Under the drone's hull we need a seat for the battery, which is changed in the field by hand. Datum: centre of the hull's underside, x forward, y left, z up.
- The hull has M3 threads at x ±48.5, y ±24.
- The pack is 120 × 61.5 × 91 mm and 1 kg, centred at x −37.5, with its top at z −5. It goes in from below.
- One strap, 20 × 1.5 mm, holds it at x −28. A landing at 12 g makes the pack pull down with about 120 N.
- The pack's leads leave its rear wall at y 13.5 and 22.5, z −21.5, in 8.5 mm grommets. Its left wall vents gas up to z −18.6.
- A 7 mm rod antenna hangs at x 27, y −38.3.
- A USB socket, 5.8 × 13.2 × 14 mm, must be held at x −105 with its mouth facing down at z −110, for a small radio.

Damp and dirt; 50 a year.

The neighbours leave little room. The grommets reach up to z −17.25 and the vents to −18.6, so the tray's skirt ends at z −17. The antenna starts at y −34.8, so the tray is 69 mm wide and clears it by 0.3 mm.

I print it in PA12, because the radio's long stalk then comes with it. The socket is bonded into the stalk's end, and a wedge stiffens its root.

A 3 mm roof meets the pack's top. End walls and side ribs guide the pack with 0.3 mm of play, and ramps over their lowest 5 mm lead it in.

The strap runs over the roof in a 2.7 mm channel under the hull, with a rounded guide to turn it down on the right. So the pack hangs from the roof, and the roof from four countersunk M3 screws. The pack's centre lies towards the rear, so the rear pair takes 120 × 86 / 97 = 106 N, or 53 N a screw.

CAD program (CadQuery, mm):

```python
"""Battery tray. Here z = 0 is the skirt's lower edge, 17 mm below the hull's underside; HULL_Z, TRAY_Z and STALK_Z are heights above the ground."""

import cadquery as cq


def grid(length, width, x=0):
    return [(x + i * length / 2, j * width / 2) for i in (1, -1) for j in (1, -1)]


M3_CLEAR = 3.4
M3_SINK = 6.8
PRINT_PLAY = 0.25
LIP_T = 1.2
HULL_Z = 190
GLUE_GAP = 0.4
ESC_HOLES = 48
ESC_X = 48.5
WALL = 1.8
PACK_X = -37.5
PACK_L = 120
PACK_W = 61.5
RAMP = (1.3, 5)
TRAY_Z, TRAY_H, TRAY_W, TRAY_REAR, TRAY_FRONT, TRAY_T, TRAY_ROOF_END = 173, 15, 69, -100, 67, 3, 56
STRAP_X = -28
STRAP_W = 20
STRAP_WAY, STRAP_BED = 2.7, TRAY_H - 0.7
STALK_X, STALK_L, STALK_W, STALK_Z = -105, 12, 17, 80
USB_SOCKET = (5.8, 13.2, 14)


def block(x0, x1, y0, y1, z0, z1):
    return cq.Workplane("XY").box(x1 - x0, y1 - y0, z1 - z0, centered=False).translate((x0, y0, z0))


def slab(x, length, width, radius, z0, z1):
    """A block with round upright corners, centred on (x, 0)."""
    return (
        cq.Workplane("XY", origin=(x, 0, z0))
        .box(length, width, z1 - z0, centered=(True, True, False))
        .edges("|Z")
        .fillet(radius)
    )


ESC_POSTS = grid(2 * ESC_X, ESC_HOLES)

roof, half, strap = TRAY_H - TRAY_T, TRAY_W / 2, STRAP_W / 2 + 1
pack_rear, pack_front, pack_side = PACK_X - PACK_L / 2 - 0.3, PACK_X + PACK_L / 2 + 0.3, PACK_W / 2 + 0.3

tray = (
    cq.Workplane("XZ")
    .polyline([
        (TRAY_REAR, 0),
        (TRAY_FRONT, 0),
        (TRAY_FRONT + 7, TRAY_H - 3),
        (TRAY_FRONT + 7, TRAY_H),
        (TRAY_REAR, TRAY_H),
    ])
    .close()
    .extrude(half, both=True)
)
tray = tray.cut(block(pack_rear, pack_front, WALL - half, half - WALL, 0, roof))

# ramps on the end walls
ramps = (
    cq.Workplane("XZ")
    .polyline([
        (pack_rear - RAMP[0], 0),
        (pack_front + RAMP[0], 0),
        (pack_front, RAMP[1]),
        (pack_rear, RAMP[1]),
    ])
    .close()
    .extrude(half - WALL, both=True)
)
tray = (
    tray.cut(ramps)
    .cut(block(pack_front + RAMP[0] + LIP_T, TRAY_FRONT + 8, WALL - half, half - WALL, 0, roof))
    .cut(block(TRAY_ROOF_END, TRAY_FRONT + 8, WALL - half, half - WALL, 0, TRAY_H))
)

# ramped ribs centre the pack
for x in (45, -45):
    rib = (
        cq.Workplane("YZ", origin=(PACK_X + x, 0, 0))
        .polyline([(half, 0), (half, roof), (pack_side, roof), (pack_side, RAMP[1]), (half - WALL, 0)])
        .close()
        .extrude(2, both=True)
    )
    tray = tray.union(rib).union(rib.mirror("XZ"))

# The strap is pushed across from a window on the left, and a rounded guide turns it down on the right
tray = tray.union(
    block(STRAP_X - strap, STRAP_X + strap, -half, 2.5 - half, roof, STRAP_BED + STRAP_WAY - PRINT_PLAY)
).cut(block(STRAP_X - strap, STRAP_X + strap, PACK_W / 2, half, TRAY_H / 2, TRAY_H))
strap_bed = (
    cq.Workplane("XY", origin=(STRAP_X, 0, 0))
    .box(2 * strap, PACK_W, 2 * STRAP_BED)
    .edges("|X")
    .fillet(1)
)
strap_way = (
    cq.Workplane("XY", origin=(STRAP_X, 0, 0))
    .box(2 * strap, PACK_W + 2 * STRAP_WAY, 2 * (STRAP_BED + STRAP_WAY))
    .edges("|X")
    .fillet(STRAP_WAY + 1.5)
    .cut(strap_bed)
)
tray = tray.cut(strap_way)

for x, length in ((-73, 32), (1, 26), (38, 22)):  # windows
    tray = tray.cut(slab(x, length, 34, 5, roof, TRAY_H))

posts = (
    cq.Workplane("XY", origin=(0, 0, roof))
    .pushPoints(ESC_POSTS)
    .circle(10 / 2)
    .extrude(HULL_Z - TRAY_Z - roof)
)
roof_underside = cq.Workplane(cq.Plane(origin=(0, 0, roof), xDir=(1, 0, 0), normal=(0, 0, -1)))
tray = (
    tray.union(posts)
    .copyWorkplane(roof_underside)
    .pushPoints(ESC_POSTS)
    .cskHole(M3_CLEAR, M3_SINK, 90)
)

# stalk that holds the radio clear of the pack
tray = tray.union(slab(STALK_X + 0.5, STALK_L + 1, STALK_W, 2, STALK_Z - TRAY_Z, TRAY_H))

# wedge that stays the stalk
root = STALK_X - STALK_L / 2 + 2.5
wedge = (
    cq.Workplane("XY")
    .polyline([
        (TRAY_REAR, half - 1),
        (root, STALK_W / 2 - 1),
        (root, 1 - STALK_W / 2),
        (TRAY_REAR, 1 - half),
    ])
    .close()
    .extrude(TRAY_H)
)
socket_top = STALK_Z - TRAY_Z + USB_SOCKET[2]
tray = (
    tray.union(wedge)
    .cut(slab(STALK_X, USB_SOCKET[0] + GLUE_GAP, USB_SOCKET[1] + GLUE_GAP, 0.4, STALK_Z - TRAY_Z, socket_top))
    .cut(slab(STALK_X, 8.4, 10, 2, socket_top, TRAY_H))
)

result = tray
```
